Between a clear lens and the housing of a desk robot, something must both hold the lens and hide the edges of the display below. The lens is 37.6 mm square with 0.9 mm corners and 0.8 mm thick, and should lie flush in a recess 1.05 mm deep; the ledge it rests on is about 3 mm wide on three sides but only 0.5 mm on the right. The display's picture is 27.7 mm square, centred under the lens, and must stay fully visible. Yearly need: 5,000.

Bonding and hiding are done by one piece of white PET film with adhesive on it, die cut, which needs only a cheap cutting tool.

The film is 0.25 mm thick, exactly what the lens leaves of the recess. Its outline is the lens's own, 37.6 mm square with 0.9 mm corners, so the two line up edge to edge.

The window is 28.3 mm square, 0.3 mm larger than the picture on each side, to allow for placing.

The border is (37.6 − 28.3) / 2 = 4.65 mm wide. Adhesive covers all of its top, and the three wide sides of the ledge do most of the holding. Underneath, only the part on the ledge is sticky, so the film can't stick to the display.

The part in CadQuery (millimetres):

```python
"""Mask. White film that bonds the lens to the shell: adhesive all over its top, and beneath only where it lies on the ledge."""

import cadquery as cq

LENS = 37.6
LENS_R = 0.9
WINDOW, WINDOW_R, MASK_T = 28.3, 0.5, 0.25

window = cq.Workplane("XY").rect(WINDOW, WINDOW).extrude(MASK_T).edges("|Z").fillet(WINDOW_R)

mask = (
    cq.Workplane("XY")
    .rect(LENS, LENS)
    .extrude(MASK_T)
    .edges("|Z")
    .fillet(LENS_R)
    .cut(window)
)

result = mask
```
